Under a vacuum chamber, this housing holds the bearings of the upright shaft that swings a wafer-handling arm.

- Datum: underside of the seal plate above, measured downward. That plate has a 67.95 mm spigot, 3 mm long, and six 6.6 mm holes on a 110 mm circle. Bolts pass up through them into the chamber.
- Two bearings, 40 × 68 × 15 mm, lie at 3 to 18 and 60 to 75 mm, with a loose spacer between their outer rings.
- At 75 mm a motor plate closes the lower end. It has four countersunk M4 holes on a 76 mm circle.
- A motor 57 mm square stands on that plate, 54 mm high, its axis 75 mm from the shaft's. It lies midway between two of the six bolts, and midway between two of the M4 holes. Above its 5 mm flange its corners are cut away, 10 mm each way. A sensor's nut on the plate comes within 45 mm of the shaft's axis.
- The arm carries 0.5 kg at 600 mm. Its own 1.8 kg acts at about 250 mm.
- Outside the vacuum, in clean air. 12 a year.

Any tilt of the shaft grows toward the tray. The bearings' centres are 57 mm apart and the arm reaches 600 mm, so 0.02 mm of error between the seats becomes 0.2 mm at the tray. Both bearings therefore share one straight bore of 67.99 mm, cut in the same holding as the flange's face. The loose spacer makes shoulders needless.

The load is small: 9.81 × (0.5 × 0.6 + 1.8 × 0.25) = 7.4 N m, or 130 N at each bearing. Turned 6061 is ample.

Sensor and motor limit the outside. They begin 45 and 46.5 mm from the shaft's axis, so I make the barrel 86 mm in diameter and keep at least 2 mm clear. That leaves a 9 mm wall, enough for the M4 threads in the lower end.

The top flange is 130 mm across, for the bolt circle, and 10 mm thick. It stays 11 mm above the motor, so the bolt heads fit between. Two of the bolts lie over the motor's corners and are too long to enter that gap from the side; they go up through the cut-away corners. The plate's spigot centres the housing in its own bore.

The part in OpenSCAD (millimetres):

```openscad
// Arm housing. z = 0 is its lower end, on the motor plate, and z runs upward;
// the brief's datum, under the seal plate, is the flange's face at z = 75.

$fn = 192;
eps = 0.01;

CLEAR_6 = 6.6;  // clearance hole for M6
COARSE_4 = 0.7;  // pitch of M4
BEARING_FIT = 0.01;
DRILL_POINT = tan(20) / 2;

BEARING_6008 = [40, 68, 15];  // bore, outside diameter, width

function seat(bearing) = bearing[1] - BEARING_FIT;  // M7

function hole_circle(d, count, start = 0) =
    [for (k = [0 : count - 1]) d / 2 * [cos(start + k * 360 / count), sin(start + k * 360 / count)]];

ARM_BOLTS = hole_circle(110, 6, 30);
HOUSING_H = 75;
HOUSING_FLANGE = 10;
HOUSING_D = 86;
FLANGE_D = 130;
EDGE = 0.5;  // chamfer of the outer corners and the bore
NECK = 1;  // chamfer in the corner under the flange
SWING_PLATE_HOLES = hole_circle(76, 4, 45);

module bore(d, a, b, at = [[0, 0]]) {
    for (p = at)
        translate([p[0], p[1], a - eps])
            cylinder(d = d, h = b - a + 2 * eps);
}

// A blind thread, up from z = 0. Its core hole runs on for two pitches.
module tap(d, depth, pitch, at = [[0, 0]]) {
    core = round((d - pitch + 0.001) * 10) / 10;
    end = depth + 2 * pitch;
    for (p = at)
        translate([p[0], p[1], 0])
            rotate_extrude()
                polygon([
                    [0, -eps], [d / 2, -eps], [d / 2, depth],
                    [core / 2, depth], [core / 2, end], [0, end + DRILL_POINT * core]
                ]);
}

module housing_body() {
    r = seat(BEARING_6008) / 2;
    body_r = HOUSING_D / 2;
    flange_r = FLANGE_D / 2;
    flange_z = HOUSING_H - HOUSING_FLANGE;
    rotate_extrude()
        polygon([
            [r, EDGE], [r + EDGE, 0],
            [body_r - EDGE, 0], [body_r, EDGE],
            [body_r, flange_z - NECK], [body_r + NECK, flange_z],
            [flange_r - EDGE, flange_z], [flange_r, flange_z + EDGE],
            [flange_r, HOUSING_H - EDGE], [flange_r - EDGE, HOUSING_H],
            [r + EDGE, HOUSING_H], [r, HOUSING_H - EDGE]
        ]);
}

module arm_housing() {
    difference() {
        housing_body();
        bore(CLEAR_6, flange_z_low(), HOUSING_H, ARM_BOLTS);
        tap(4, 13, COARSE_4, SWING_PLATE_HOLES);
    }
}

function flange_z_low() = HOUSING_H - HOUSING_FLANGE;

arm_housing();
```
